We need a small holder for the hinge pin of a household robot's lid. Each robot has two, so 200,000 a year.

The pin is steel, 3 mm in diameter and 22 mm long. The lid's arms turn on its ends, so at least 5.5 mm must stay free at each end, and the pin itself must not turn or creep sideways. Take the faces of two screw bosses as datum. They point down, stand 14 mm apart across the pin and take 2.9 mm thread-forming screws. The pin's axis lies midway between them, 2.6 mm above their faces. Two ribs of the shell, 11.4 mm apart inside, bear the pin from above. The bosses are 6.2 mm across, and the shell's roof lies 4 mm above the pin's axis.

Below the bosses, the arms swing past: keep within 15 mm along the pin and within 16 mm of its axis, screw heads included. Pushing the open lid against its stop loads each pin downward with 20 N. Indoor use, no lubrication.

The part has to grip a pin by its middle and hold it up against 20 N. I use a flat plate, 14 × 21.2 × 3 mm, screwed to both bosses, with a block in the middle that rises between the ribs. The 14 mm width lets the lid's arms pass on both sides.

The block is 10.6 mm long, which leaves 5.7 mm of pin free at each end and 0.4 mm to each rib. Its bore is 2.91 mm, so the pin is pressed in with 0.09 mm of interference and needs no clip. Acetal takes that stretch without cracking; some 1.5 mm of it surrounds the bore at the sides and top.

At this number it is injection moulded. Plate and block draw straight out of the mould, and one side pin forms the bore.

CAD program (CadQuery, mm):

```python
"""Hinge cap, the way up it is fitted. z = 0 is the plate's underside; the boss faces lie at z = 3, and the pin runs along x at z = 5.6."""

import cadquery as cq

THIN = 1.6
DRAFT = 0.5
CLEAR = 3.2
BOSS = 6.2
PIN_GRIP = 0.09
HINGE_Z = 64
HINGE_PIN = 3
NECK_W = 22
CAP_Z, CAP_T, CAP_SCREW_Y, CAP_RIB_X = 58.4, 3, 7, 6.5

pin, screws = HINGE_Z - CAP_Z, [(0, -CAP_SCREW_Y), (0, CAP_SCREW_Y)]

plate = (
    cq.Workplane("XY")
    .box(2 * CAP_RIB_X + 1, 2 * CAP_SCREW_Y + BOSS + 1, CAP_T, centered=(True, True, False))
    .edges("|Z")
    .fillet(2)
    .faces(">Z")
    .workplane(origin=(0, 0, CAP_T))
    .pushPoints(screws)
    .hole(CLEAR)
)

# the pin is pressed into this eye, and the lid turns on its ends
eye = (
    cq.Workplane("XY", origin=(0, 0, CAP_T))
    .rect(2 * CAP_RIB_X - THIN - 0.8, 6)
    .extrude(pin + 3 - CAP_T, taper=DRAFT)
)
pin_hole = (
    cq.Workplane("YZ", origin=(0, 0, pin))
    .circle((HINGE_PIN - PIN_GRIP) / 2)
    .extrude(NECK_W, both=True)
)

result = plate.union(eye).cut(pin_hole)
```
